Cord winch of a powered glove's motor unit; ten in each glove, 200 a year.

- Datum: outer end of the drive hexagon on the motor's shaft, outward positive. The hexagon is 8 mm across flats and 4 mm long. A stem of 5.05 mm runs on to +4.5.
- Torque 0.135 N m, at most 0.187; speed 380°/s.
- Cord: 0.5 mm thick, in the plane at +2.1. It needs at least 30 N at rated torque, and 58 mm in under 2.5 s. A slack cord must not leave the winch.
- Housing: a reamed 12 mm bore from -0.9 to its outer face at +15.6. A slot in its wall, from +1.1 to +6.7, lets the cord in and gives access to its knot.
- Release: pulled outward by 2.8 mm, the winch must turn free of the hexagon but stay supported. A 2 mm pin across the bore at +12.6, 4.3 mm off the axis, ends the travel. A 5 x 2 mm magnet can hold on the steel stem.
- Mounting: with the winch in place, one of the unit's screws is driven across the bore at +11.5, 4.2 mm off the axis on the side away from the pin. Its head is 4.2 mm across; it passes right through the bore and ends sunk in the wall beyond, clear of the winch's travel.
- A 1.5 mm plate just outside the housing draws five winches at once, with 110 N. The next winch is 17.6 mm away.

Pull and speed set the core. At 8 mm the cord runs at a radius of 4.25 mm: 0.135 / 0.00425 = 32 N, and 58 mm takes 2.1 s.

All but the cord's hole and knot pocket lies on one axis, so I turn it from aluminium in one chucking and broach the hexagon. The socket grips the hub over 2.5 mm, so 2.8 mm of travel frees it; 1.6 mm of the 5.1 mm bore then still runs on the stem. The magnet is glued at the bore's end.

The flanges are 11.7 mm across. They leave 0.15 mm in the housing's bore, too little for a 0.5 mm cord to pass. The slot bares 3.6 mm of the outer flange, but the bore closes round its last 2.1 mm. A journal of 11.9 mm carries the outer end until it is pulled out.

The cord goes through a 0.8 mm hole in the flange and is knotted in a 2.5 mm pocket. A 4 mm neck clears the stop pin by 1.3 mm and the head of the unit's screw by 0.1 mm, and its shoulder meets the pin after 2.8 mm. Outside, a 2 mm groove takes the plate behind a 14 mm knob, which is smooth so that fingers can't wind the cord.

The model, in CadQuery:

```python
"""Winch. From the hub outward: socket, groove for the cord, pocket for its knot, neck, journal, groove for the release plate, knob.

z = 0 is the winch's inner end, at -2.5 from the brief's datum; z points outward.
"""

import math
import cadquery as cq

UNIT_LEFT = -32.5
HUB_AF = 8
HUB_HEX_L = 4
HUB_STEM_L = 4.5
HUB_X = -12.9
HUB_GRIP = 2.5
MAGNET_H = 2
WINCH_SEAT, WINCH_CORE, WINCH_FLANGE, WINCH_GROOVE, WINCH_BORE = 12, 8, 3.6, 2, 5.1
WINCH_D, WINCH_JOURNAL_D = WINCH_SEAT - 0.3, WINCH_SEAT - 0.1  # the housing shrouds the flanges, too closely for a slack cord to pass; the free end runs in its wall
WINCH_SOCKET, WINCH_SOCKET_L, WINCH_BORE_L = HUB_AF + 0.1, HUB_GRIP + 0.1, HUB_GRIP + HUB_STEM_L + MAGNET_H
WINCH_BODY_L, WINCH_NECK_D, WINCH_NECK_L = 11.3, 4, 5  # the stop pin and the unit's screw pass the neck
KNOB_D, KNOB_L, KNOB_NECK_D, KNOB_NECK_L = 14, 5, 6, 2  # smooth, so that it can't wind the cord against the gearing
CORD_HOLE_D, CORD_HOLE_R, KNOT_D, KNOT_DEPTH, KNOT_Z = 0.8, 4.9, 2.5, 2, 7.9
WINCH_X = HUB_X - HUB_HEX_L + HUB_GRIP
WINCH_L = WINCH_X - UNIT_LEFT + KNOB_NECK_L + KNOB_L

knob = WINCH_L - KNOB_L
winch = (
    cq.Workplane("XY")
    .circle(WINCH_D / 2)
    .extrude(WINCH_BODY_L)
    .faces(">Z")
    .workplane()
    .circle(WINCH_JOURNAL_D / 2)
    .extrude(knob - WINCH_BODY_L)
    .faces(">Z")
    .workplane()
    .circle(KNOB_D / 2)
    .extrude(KNOB_L)
    .faces("<Z or >Z")
    .edges()
    .chamfer(0.3)
)

for d, z, width in ((WINCH_CORE, WINCH_FLANGE, WINCH_GROOVE), (WINCH_NECK_D, WINCH_BODY_L, WINCH_NECK_L), (KNOB_NECK_D, knob - KNOB_NECK_L, KNOB_NECK_L)):
    winch = winch.cut(cq.Workplane("XY", origin=(0, 0, z)).circle(KNOB_D).circle(d / 2).extrude(width))

r = WINCH_BORE / 2
bore = (
    cq.Workplane("XZ")
    .polyline([(0, 0), (r, 0), (r, WINCH_BORE_L), (0, WINCH_BORE_L + r * math.tan(math.radians(31)))])
    .close()
    .revolve(360, (0, 0), (0, 1))
)
socket = cq.Workplane("XY").polygon(6, WINCH_SOCKET / math.cos(math.radians(30))).extrude(WINCH_SOCKET_L)
cord_hole = cq.Workplane("XY").center(0, CORD_HOLE_R).circle(CORD_HOLE_D / 2).extrude(KNOT_Z)
knot_pocket = cq.Workplane("XZ", origin=(0, WINCH_D / 2, KNOT_Z)).circle(KNOT_D / 2).extrude(KNOT_DEPTH)

result = winch.cut(bore).cut(socket).cut(cord_hole).cut(knot_pocket)
```
